A coreless motor in a toy drone needs a pinion that drives a 36-tooth acetal wheel of module 0.3, 20 degrees, shifted by −0.2, with centres at 7.05 mm. The motor's shaft is 1 mm, with a straight knurl 1.05 mm over its crests, and stands 4 mm out of the motor's front face; from that face, the wheel lies between 1 and 3 mm and may float 0.15 mm either way. The pinion goes in on its motor, passes a 5 mm hole on whose lip the 7 mm motor stops, and slides into mesh endwise, and nothing may rise above 5 mm. It turns at 45,000 rpm under load with up to 1.3 mN·m, and 400,000 a year are needed.

Forty-seven teeth fit the given centres, so the pinion has 11 and is shifted by +0.2. That offsets the wheel's shift and strengthens roots that would otherwise be undercut more deeply. It measures 4.0 mm over the tips and passes the 5 mm hole with 0.5 mm all round.

Tooth force is 1.3 / 1.65 mm = 0.8 N. PA6 is tough enough for that, and it runs better against acetal than acetal would against itself. Injection moulding forms the teeth and the bore in the same half of the mould, which matters at 45,000 rpm.

The bore is 0.95 mm, which gives 0.1 mm of interference on the knurl. It narrows to 0.6 mm at 4 mm, so the shaft's end stops the pinion at the right height when it is pressed on. The teeth run from 0.9 to 4.6 mm, well past the wheel on its far side, and their leading ends are chamfered by 0.41 mm at the tips to find the gaps.

The model, in FreeCAD:

```python
"""Pinion. It is pressed on until the shaft's end meets the step in its bore.
The motor's front face lies at z = 22, its shaft points to +z, and the wheel is on the -x side."""

import FreeCAD as App
import Part
from FreeCAD import Vector
from math import acos, cos, pi, radians, sin, tan

MODULE = 0.3
PINION_TEETH = 11
SHIFT, BACKLASH = 0.2, 0.1  # the mesh stays free with the centres 0.1 close
MOTOR_L = 20
MOTOR_NOSE = 4
MOTOR_LOW, MOTOR_KNURL = 2, 1.05
MOTOR_TOP = MOTOR_LOW + MOTOR_L
PINION_LOW, PINION_TOP = 22.9, 26.6
TOOTH_LEAD = 0.45  # drop of the chamfer on the leading tooth ends, 2.5 modules out from the roots
GRIP = 0.1  # interference on the knurls


def lead_in(d, z, way, at=(0, 0), size=0.25):
    """The chamfer at the mouth of a bore that runs from z toward way."""
    return Part.makeCone(d / 2 + size, d / 2 - size, 2 * size, Vector(*at, z), Vector(0, 0, way))


def gear_outline(teeth, shift, phase):
    """Involute teeth at 20 degrees; phase is the angle of the first tooth."""
    pitch, pressure = MODULE * teeth / 2, radians(20)
    base, tip, root = pitch * cos(pressure), pitch + MODULE * (0.95 + shift), pitch - MODULE * (1.35 - shift)
    involute = lambda r: tan(acos(min(base / r, 1))) - acos(min(base / r, 1))
    thickness = MODULE * (pi / 2 + 2 * shift * tan(pressure)) - BACKLASH / 2
    half = lambda r: thickness / (2 * pitch) + involute(pitch) - involute(r)
    start = max(base, root)
    flank = [start, (start + tip) / 2, tip]

    def at(r, side, k):
        angle = radians(phase + 360 * k / teeth) + side * half(r)
        return Vector(r * cos(angle), r * sin(angle), 0)

    edges = []
    for k in range(teeth):
        if start > root:
            edges.append(Part.LineSegment(at(root, -1, k), at(start, -1, k)).toShape())
        edges.append(Part.Arc(*[at(r, -1, k) for r in flank]).toShape())
        edges.append(Part.LineSegment(at(tip, -1, k), at(tip, 1, k)).toShape())
        edges.append(Part.Arc(*[at(r, 1, k) for r in reversed(flank)]).toShape())
        if start > root:
            edges.append(Part.LineSegment(at(start, 1, k), at(root, 1, k)).toShape())
        edges.append(Part.LineSegment(at(root, 1, k), at(root, -1, k + 1)).toShape())
    return Part.Face(Part.Wire(edges))


def tooth_ends(teeth, shift, end, way):
    """The section of a wheel's blank, as (radius, z): flat at that end as far as the roots, then chamfered toward way."""
    root = MODULE * (teeth / 2 - 1.35 + shift)
    return [(0, end), (root, end), (root + 2.5 * MODULE, end + way * TOOTH_LEAD)]


def blank(ends, far):
    """The solid that such a section sweeps, closed at the height far."""
    section = ends + [(ends[-1][0], far), (0, far), ends[0]]
    # drawn on the -x side, so that the seam falls in a gap between teeth
    face = Part.Face(Part.makePolygon([Vector(-r, 0, z) for r, z in section]))
    return face.revolve(Vector(0, 0, 0), Vector(0, 0, 1), 360)


bore = MOTOR_KNURL - GRIP
outline = gear_outline(PINION_TEETH, SHIFT, 0)  # a gap faces the gear
outline.translate(Vector(0, 0, PINION_LOW))
pinion = outline.extrude(Vector(0, 0, PINION_TOP - PINION_LOW))
pinion = pinion.common(blank(tooth_ends(PINION_TEETH, SHIFT, PINION_TOP, -1), PINION_LOW))
pinion = pinion.cut([
    Part.makeCylinder(bore / 2, MOTOR_TOP + MOTOR_NOSE - PINION_LOW, Vector(0, 0, PINION_LOW)),
    lead_in(bore, PINION_LOW, 1, size=0.15),
    Part.makeCylinder(0.6 / 2, PINION_TOP - PINION_LOW, Vector(0, 0, PINION_LOW)),
])

result = pinion
Part.show(result)
```
